An aluminium shield over the lamps of a bench photometer is lifted off for lamp changes, and this part has to earth it again each time it is put back, by pressing with about 2 N on a bare strip 18 mm above the black-anodised aluminium bed. The bed has an M4 tapped hole 16 mm from the shield's outer wall, which can stand 0.5 mm nearer or farther; the shield comes straight down past the part, and nobody should have to guide it. A bracket stands 11 mm beyond the hole and a plastic floor begins 8 mm to one side of it, the room is at 5 to 40 °C, and 1,500 are needed a year.

The contact has to make itself as the shield drops, so I use a leaf that rises from the bed and leans on the wall. It is laser cut from 0.3 mm hard 301 strip, 12 mm wide, and bent at an inner radius of 1.2 mm, because hard strip cracks in tight bends.

The rounded crest is 18 mm up, at the bare strip. It is drawn as fitted, about 0.3 mm into the wall. The bend at the foot is formed 4° more open than drawn, which adds 18 × 0.07 = 1.3 mm. The wall therefore pushes the leaf back about 1.5 mm, and contact survives the shield's 0.5 mm of play. I expect about 2 N, to be tested. The stress at the bend is 2 × 18 / (12 × 0.3² / 6) = 200 MPa, low for this strip.

Above the crest the tip turns back 4 mm, so the shield's edge lands on a slope and moves the leaf aside.

Anodising insulates, and the screw's thread alone is no sure earth. The bed must therefore be masked or milled bare in a 12 mm circle round the hole before the foot is screwed down.

The part in OpenSCAD (millimetres):

```openscad
// Earth spring. Presses on a bare strip of the lamp shield with 2 N, and so earths it.

$fn = 96;

SHIELD = [-184, -68, 27, 137];
SHIELD_EARTH = [-52, 47];
EARTH_SPRING_T = 0.3;
eps = 0.01;

function heading(a, b) = atan2(b.y - a.y, b.x - a.x);
function left(h) = [-sin(h), cos(h)];

// The arc round corner b, at a distance to the left of the middle line.
function bend(a, b, c, r, distance) =
    let (
        u = (b - a) / norm(b - a),
        v = (c - b) / norm(c - b),
        turn = atan2(cross(u, v), u * v),
        centre = b + (v - u) / norm(v - u) * r / cos(turn / 2),
        n = ceil(abs(turn) / 360 * $fn)
    )
    [for (i = [0 : n])
        centre + (distance - sign(turn) * r) * left(heading(a, b) + turn * i / n)];

// One side of the strip, at a distance to the left of the middle line.
function side(path, r, distance) =
    let (last = len(path) - 1)
    [
        path[0] + distance * left(heading(path[0], path[1])),
        for (i = [1 : last - 1])
            each bend(path[i - 1], path[i], path[i + 1], r, distance),
        path[last] + distance * left(heading(path[last - 1], path[last]))
    ];

// A strip of sheet along a middle line in x and z; r is the inner radius of its bends.
module folded(path, t, width, r) {
    a = side(path, r + t / 2, t / 2);
    b = side(path, r + t / 2, -t / 2);
    rotate([90, 0, 0])
        linear_extrude(width, center = true)
            polygon(concat(a, [for (i = [len(b) - 1 : -1 : 0]) b[i]]));
}

module hole(d, z0, z1) {
    translate([0, 0, z0 - eps])
        cylinder(d = d, h = z1 - z0 + 2 * eps);
}

t = EARTH_SPRING_T;
wall = SHIELD[1] - SHIELD_EARTH[0];

difference() {
    folded([[6, t / 2], [wall + 8, t / 2], [wall - 0.3, 18], [wall + 4, 25]], t, 12, 4 * t);
    hole(4.5, 0, t);
}
```
